This shaft turns a hand lever's pull into the 9.81 kN stroke of an arbor press. Positions are along its axis from the ram's middle, positive toward the lever.

- Rack on the ram: module 2.5, 20°, 25 mm wide, crests 11 mm from the shaft's axis.
- Bushes: 32 mm bore, 32.2 to 52.2; 20 mm bore, -16.7 to -31.7.
- Thrust washer, 20 x 28 x 2 mm: its free face is at -14.
- Collar, 20 mm bore: -32.7 to -46.7, M6 set screw at -39.7.
- Lever: a 15.875 mm round bar that crosses the axis at 90 and slides through. An M6 x 12 wing screw in the shaft's end clamps it.

It goes in through the larger bush. The hand pulls with up to 600 N, 294 mm from the axis. Life: 80,000 full strokes, among grease and damp hands. 1,500 a year.

Ten teeth of module 2.5 give a 12.5 mm pitch radius. The torque is 9,810 N x 12.5 mm = 123 N m, or 417 N at the hand before friction. A profile shift of 0.4 counters undercut and suits the rack's distance.

The tooth load of 10.4 kN over 25 mm, on a 4.3 mm flank radius, presses the flanks to about 1,880 MPa. That calls for a hard case, so the shaft is 16MnCr5: turned, cross drilled, hobbed, case-hardened and ground, with a nickel finish.

The 31.8 mm tips pass through the 32 mm bush. The teeth are 28 mm long, to cover the rack. Beside them a 20.5 mm neck, just below the tooth roots, lets the hob run out. 

The 31.96 mm journal runs on to the end, leaving 8 mm of steel each side of the 16 mm lever hole. The collar's screw stands on a sunk flat and can't slide off.

CAD program (FreeCAD, mm):

```python
"""Pinion shaft. z = 0 is the middle of the teeth; the lever lies along x."""

import FreeCAD as App
import Part
from FreeCAD import Vector
from math import cos, pi, radians, sin, tan

MODULE = 2.5
PRESSURE_ANGLE = 20
TEETH = 10
SHIFT = 0.4
PITCH_R = MODULE * TEETH / 2
TIP_R = PITCH_R + MODULE * (1 + SHIFT)
TOOTH_H = 2.25 * MODULE
HEAD_W = 65
BORE = 32
FAR_BORE = 20
JOURNAL, FAR_JOURNAL = BORE - 0.04, FAR_BORE - 0.04  # f7
SHAFT_OUT, SHAFT_FAR, SHAFT_EDGE = 106, 48, 1
GEAR_D, GEAR_END = 2 * TIP_R - 0.2, 14  # the tips pass through the large bush
NECK_D, NECK_END, NECK_R = 20.5, 35, 2  # run-out for the hob and store for grease
RELIEF_D, RELIEF_W, RELIEF_R = 19, 1.5, 0.5  # run-out for the grinding wheel
COLLAR_L = 14
END_FLOAT = 0.2
COLLAR_Y = HEAD_W / 2 + END_FLOAT + COLLAR_L / 2
FLAT_X = 9
FLAT_W = 8
LEVER_HOLE = 16
LEVER_Y = 90
WING_SCREW = 6


def polar(r, angle):
    return Vector(r * cos(angle), r * sin(angle), 0)


def tooth_gap():
    """The room between two involute teeth, about the x axis."""
    alpha = radians(PRESSURE_ANGLE)
    base_r, root_r = PITCH_R * cos(alpha), TIP_R - TOOTH_H
    start = (pi / 2 - 2 * SHIFT * tan(alpha)) / TEETH - (tan(alpha) - alpha)
    flank = [polar(base_r / cos(a), start + tan(a) - a) for a in map(radians, range(0, 50, 5))]
    foot = polar(root_r, start / 3)
    root = Part.Arc(polar(root_r, -start / 3), polar(root_r, 0), foot).toShape()

    # the arc from the root leaves the flank along the radius
    inward = polar(-1, start)
    chord = foot - flank[0]
    along = chord * (1 / chord.Length)
    middle = flank[0] + (inward + along) * (chord.Length / 2 / (1 + inward.dot(along)))

    spline = Part.BSplineCurve()
    spline.interpolate(flank)
    side = [
        Part.Arc(foot, middle, flank[0]).toShape(),
        spline.toShape(),
        Part.LineSegment(flank[-1], Vector(TIP_R + MODULE, 0, 0)).toShape(),
    ]
    other_side = [e.mirror(Vector(0, 0, 0), Vector(0, 1, 0)) for e in reversed(side)]
    return Part.Face(Part.Wire([root] + side + other_side))


def rim(shape, d, z):
    """The circular edge of diameter d at height z."""
    return next(
        e for e in shape.Edges
        if isinstance(e.Curve, Part.Circle)
        and abs(e.Curve.Radius - d / 2) < 1e-6
        and abs(e.CenterOfMass.z - z) < 1e-6
    )


steps = [(FAR_JOURNAL, -SHAFT_FAR, -GEAR_END), (GEAR_D, -GEAR_END, GEAR_END), (NECK_D, GEAR_END, NECK_END), (JOURNAL, NECK_END, SHAFT_OUT)]
cylinders = [Part.makeCylinder(d / 2, end - start, Vector(0, 0, start)) for d, start, end in steps]
shaft = cylinders[0].multiFuse(cylinders[1:]).removeSplitter()

rims = [(FAR_JOURNAL, -SHAFT_FAR), (GEAR_D, -GEAR_END), (JOURNAL, NECK_END), (JOURNAL, SHAFT_OUT)]
shaft = shaft.makeChamfer(SHAFT_EDGE, [rim(shaft, d, z) for d, z in rims])
shaft = shaft.makeFillet(NECK_R, [rim(shaft, NECK_D, z) for z in (GEAR_END, NECK_END)])

relief_base = Vector(0, 0, -GEAR_END - RELIEF_W)
relief = Part.makeCylinder(RELIEF_D / 2 + RELIEF_W, RELIEF_W, relief_base)
relief = relief.cut(Part.makeCylinder(RELIEF_D / 2, RELIEF_W, relief_base))
relief = relief.makeFillet(RELIEF_R, [e for e in relief.Edges if isinstance(e.Curve, Part.Circle)])
shaft = shaft.cut(relief).removeSplitter()

gap_end = GEAR_END + NECK_R
gap = tooth_gap().translated(Vector(0, 0, -gap_end)).extrude(Vector(0, 0, 2 * gap_end))
shaft = shaft.cut([gap.rotated(Vector(0, 0, 0), Vector(0, 0, 1), (i + 0.5) * 360 / TEETH) for i in range(TEETH)])

flat = Part.makeBox(FAR_BORE, FAR_BORE, FLAT_W, Vector(FLAT_X, -FAR_BORE / 2, -COLLAR_Y - FLAT_W / 2))
shaft = shaft.cut(flat)
lever_hole = Part.makeCylinder(LEVER_HOLE / 2, BORE, Vector(-BORE / 2, 0, LEVER_Y), Vector(1, 0, 0))
shaft = shaft.cut(lever_hole)
screw_hole = Part.makeCylinder(WING_SCREW / 2, SHAFT_OUT - LEVER_Y, Vector(0, 0, LEVER_Y))
shaft = shaft.cut(screw_hole)

result = shaft
Part.show(result)
```
